This is the middle ring of a micro servo's case, 13.5 x 6.2 mm outside and 6.2 mm high between two other shells, and it carries the drive; heights are from its lower rim, x and y from its centre. It holds a 4.0 mm motor from below at x = 2.44 with its front at 5.35, a 4.4 x 2.2 mm sensor at x = -3.4 with its top at 5.2, a side tab and three legs pointing down, and a 0.6 mm gear pin at x = -0.44 whose first gear runs at 5.55; two 0.8 mm screws pass at (-5.9, 2.05) and (5.9, -2.05), and a board with notched corners at (-6, -2.4) and (6, 2.4) lies with its top 2.7 below the rim. The sensor is pushed down with 15 N and the pin sideways with a share of 5 N, in dry or damp air, and 200,000 are needed a year.

One piece should hold all three shafts, so that their centres come from one mould. I choose PA6, injection moulded with a straight pull.

A 0.6 mm deck carries everything. The sensor's pocket opens upward: 15 N then lands on a 0.55 mm floor, at 15 / (π x 4.38 x 0.55) = 2 MPa, instead of on a press fit. A tab slot keys the sensor, and a 3.2 mm window lets its legs through.

The motor slides into a 4.02 mm sleeve, up to a lip, with room for adhesive. The pin is pressed 2.2 mm deep into a 0.58 mm blind hole. That leaves 0.48 mm of nylon toward the pocket and 0.58 mm toward the motor.

PA6 takes up water. From the dry mould to room air it grows by about 0.7%, or 0.03 mm over the 4.38 mm pocket, which is more than the 0.02 mm by which that grips the 4.4 mm sensor. So all sizes here hold for a shell conditioned in room air, and it must be conditioned before assembly. Damp air can add about as much again and free the grip; the floor, the tab and the legs, which are soldered to the board, then hold the sensor.

The two corners without screws get posts. They rise 0.7 mm to locate the shell above, and reach down to the board, where pegs enter its notches. The gate sits on its own boss, clear of every fit.

The model, in build123d:

```python
"""Middle shell."""

import math
from build123d import *

CASE_L = 13.5
CASE_W = 6.2
BOTTOM_H = 4.0
MIDDLE_H = 6.2
CORNER_R = 0.45
WALL = 0.55
INNER_R = 0.25
DRAFT = 0.6
SEAM_PLAY = 0.02  # a side, at the corner posts
LOWER_SEAM = BOTTOM_H
UPPER_SEAM = BOTTOM_H + MIDDLE_H
ROOM_L, ROOM_W = CASE_L - 2 * WALL, CASE_W - 2 * WALL
OUTPUT_X = -3.4
CENTRES, MOTOR_CENTRES = 2.96, 2.88  # from the gear pin to the output and to the motor
PIN_X = OUTPUT_X + CENTRES
MOTOR_X = PIN_X + MOTOR_CENTRES
SCREW_X, SCREW_Y = 5.9, 2.05
SCREW_CLEAR = 0.85
COLUMN_R, THREAD_BOSS_R = 0.7, 0.8  # where a screw passes, and where it forms its thread
TOP_SCREW, BOTTOM_SCREW = (-SCREW_X, SCREW_Y), (SCREW_X, -SCREW_Y)
PIN_BORE = 0.62
RUN_PLAY = 0.02
PIN_D = PIN_BORE - RUN_PLAY
PRESS = 0.02
END_FLOAT, LEAD_IN, TOOTH_LEAD_IN = 0.08, 0.08, 0.12
DECK_T, DECK_SINK = 0.6, 0.75
THRUST_D, THRUST_H = 1.2, 0.1
PIN_DEPTH = 2.2
POCKET_WALL, POCKET_WEB, POCKET_FLOOR, POCKET_WINDOW = 0.45, 1.3, 0.55, 3.2
SLEEVE_H, SLEEVE_WALL, SLEEVE_WEB = 3.0, 0.45, 2.0
LIP_FROM, LIP_W = 1.2, 3.8  # the motor's stop, from its axis
GATE_BOSS_D = 0.9
POST, POST_RISE, PIER = 0.9, 0.7, 1.0
GLUE_GAP = 0.02
MOTOR_D = 4.0
SLEEVE_D = MOTOR_D + GLUE_GAP
MOTOR_NOSE_H = 0.1
POT_D, POT_H, POT_SINK, POT_TAB_W, POT_TAB_R = 4.4, 2.2, 0.25, 0.8, 2.55
POCKET_D = POT_D - PRESS
BOARD_L, BOARD_W, BOARD_T, BOARD_Z = 12.0, 4.8, 0.4, 0.9
NOTCH_R = 0.5
NOTCH_PLAY = 0.03
DECK_TOP = UPPER_SEAM - DECK_SINK
DECK_UNDER = DECK_TOP - DECK_T
MOTOR_Z = DECK_TOP - MOTOR_NOSE_H
POT_Z = DECK_TOP - POT_SINK
POCKET_UNDER = POT_Z - POT_H - POCKET_FLOOR
BOARD_TOP = BOARD_Z + BOARD_T
UP = (Align.CENTER, Align.CENTER, Align.MIN)
DOWN = (Align.CENTER, Align.CENTER, Align.MAX)
POST_CORNERS = (-1, 1)  # the diagonal that has no screws
BOARD_CORNERS = [(s * BOARD_L / 2, s * BOARD_W / 2) for s in POST_CORNERS]
GATE_BOSS_X = MOTOR_X + (LIP_FROM + MOTOR_D / 2 + SLEEVE_WALL) / 2


def lean(height, degrees=DRAFT):
    """How far a drafted wall leans in over its height."""
    return height * math.tan(math.radians(degrees))


def room_outline(threaded=None, inset=0.0):
    """The inside of the case at a seam, with a screw column in two opposite corners; that of the screw which is `threaded` here is stouter."""
    with BuildSketch() as outline:
        RectangleRounded(ROOM_L - 2 * inset, ROOM_W - 2 * inset, INNER_R)
        for x, y in (TOP_SCREW, BOTTOM_SCREW):
            radius = THREAD_BOSS_R if (x, y) == threaded else COLUMN_R
            with Locations((x + math.copysign(radius, x), y + math.copysign(radius, y))):
                RectangleRounded(4 * radius, 4 * radius, radius, mode=Mode.SUBTRACT)
    return outline.sketch


def middle_outline(inset=0.0):
    """The inside of the middle shell, with a pier for each corner post."""
    with BuildSketch() as outline:
        add(room_outline(inset=inset))
        with Locations([(s * ROOM_L / 2, s * ROOM_W / 2) for s in POST_CORNERS]):
            RectangleRounded(2 * PIER, 2 * PIER, INNER_R, mode=Mode.SUBTRACT)
    return outline.sketch


deck, under = DECK_TOP - LOWER_SEAM, DECK_UNDER - LOWER_SEAM
with BuildPart() as shell:
    with BuildSketch():
        RectangleRounded(CASE_L, CASE_W, CORNER_R)
    extrude(amount=MIDDLE_H, taper=DRAFT)
    with BuildPart(mode=Mode.SUBTRACT) as room:
        extrude(middle_outline(), amount=under)
        draft(room.faces().filter_by(Plane.XY, reverse=True), Plane.XY, DRAFT)
    # The deck lies below the seam, to give the gears their height
    extrude(Plane.XY.offset(MIDDLE_H) * middle_outline(lean(MIDDLE_H)), amount=-DECK_SINK, taper=DRAFT, mode=Mode.SUBTRACT)
    with Locations((PIN_X, 0, deck)):
        Cylinder(THRUST_D / 2, THRUST_H, align=UP)
    # Seat of the potentiometer and sleeve of the motor
    with BuildSketch(Plane.XY.offset(under)):
        with Locations((-ROOM_L / 2, 0)):
            Rectangle(ROOM_L / 2 + OUTPUT_X + POCKET_WEB, ROOM_W, align=(Align.MIN, Align.CENTER))
        with Locations((OUTPUT_X, 0)):
            Circle(POT_D / 2 + POCKET_WALL)
        with Locations((PIN_X, 0)):
            Rectangle(2 * THRUST_D, PIN_D + 2 * POCKET_WALL)
    extrude(amount=POCKET_UNDER - DECK_UNDER)
    with BuildSketch(Plane.XY.offset(under)):
        with Locations((MOTOR_X, 0)):
            Circle(MOTOR_D / 2 + SLEEVE_WALL)
            Rectangle(SLEEVE_WEB, ROOM_W)
    extrude(amount=-SLEEVE_H)
    # The keyed pocket opens upward, so that its floor bears every push on the output; the legs pass through a window
    with Locations((OUTPUT_X, 0, deck)):
        Cylinder(POCKET_D / 2, POT_SINK + POT_H, align=DOWN, mode=Mode.SUBTRACT)
        Cone(POCKET_D / 2, POCKET_D / 2 + LEAD_IN, POT_SINK, align=DOWN, mode=Mode.SUBTRACT)
        Box(POT_TAB_R + SEAM_PLAY, POT_TAB_W + SEAM_PLAY, POT_SINK + POT_H, align=(Align.MAX, Align.CENTER, Align.MAX), mode=Mode.SUBTRACT)
        Hole(POCKET_WINDOW / 2, DECK_TOP - POCKET_UNDER)
    with Locations((MOTOR_X, 0, deck)):
        Cylinder(SLEEVE_D / 2, DECK_T + SLEEVE_H, align=DOWN, mode=Mode.SUBTRACT)
    # Lip that stops the motor
    with BuildSketch(Plane.XY.offset(MOTOR_Z - LOWER_SEAM)):
        with Locations((MOTOR_X + LIP_FROM, 0)):
            RectangleRounded(MOTOR_D / 2 + SLEEVE_WALL - LIP_FROM, LIP_W, INNER_R, align=(Align.MIN, Align.CENTER))
    extrude(amount=DECK_T)
    # Boss that takes the gate, clear of every fit
    with BuildSketch(Plane.XY.offset(MOTOR_Z + DECK_T - LOWER_SEAM)):
        with Locations((GATE_BOSS_X, 0)):
            Circle(GATE_BOSS_D / 2)
    extrude(amount=UPPER_SEAM + POST_RISE - MOTOR_Z - DECK_T, taper=DRAFT)
    with Locations((MOTOR_X, 0, under - SLEEVE_H)):
        Cone(SLEEVE_D / 2 + 2 * LEAD_IN, SLEEVE_D / 2, 4 * LEAD_IN, align=UP, mode=Mode.SUBTRACT)
    with Locations((PIN_X, 0, deck + THRUST_H)):
        CounterSinkHole((PIN_D - PRESS) / 2, PIN_D / 2 + LEAD_IN, PIN_DEPTH)
    # Two corner posts locate the lid and the bottom shell; the board lies under their feet, and their pegs locate it by its notches
    for s, notch in zip(POST_CORNERS, BOARD_CORNERS):
        with BuildSketch() as post:
            with Locations((s * (ROOM_L / 2 - SEAM_PLAY - POST / 2), s * (ROOM_W / 2 - SEAM_PLAY - POST / 2))):
                RectangleRounded(POST, POST, INNER_R)
        extrude(amount=BOARD_TOP - LOWER_SEAM, taper=DRAFT)
        with BuildSketch(Plane.XY.offset(BOARD_TOP - LOWER_SEAM)):
            offset(post.sketch, -lean(LOWER_SEAM - BOARD_Z))
            with Locations(notch):
                Circle(NOTCH_R - NOTCH_PLAY, mode=Mode.INTERSECT)
        extrude(amount=END_FLOAT - BOARD_T)
        chamfer(shell.edges(Select.LAST).group_by(Axis.Z)[0], TOOTH_LEAD_IN)
        extrude(Plane.XY.offset(MIDDLE_H) * post.sketch, amount=POST_RISE)
        chamfer(shell.edges(Select.LAST).group_by(Axis.Z)[-1], 2 * LEAD_IN)
    with Locations(TOP_SCREW, BOTTOM_SCREW):
        Hole(SCREW_CLEAR / 2)

result = shell.part
```
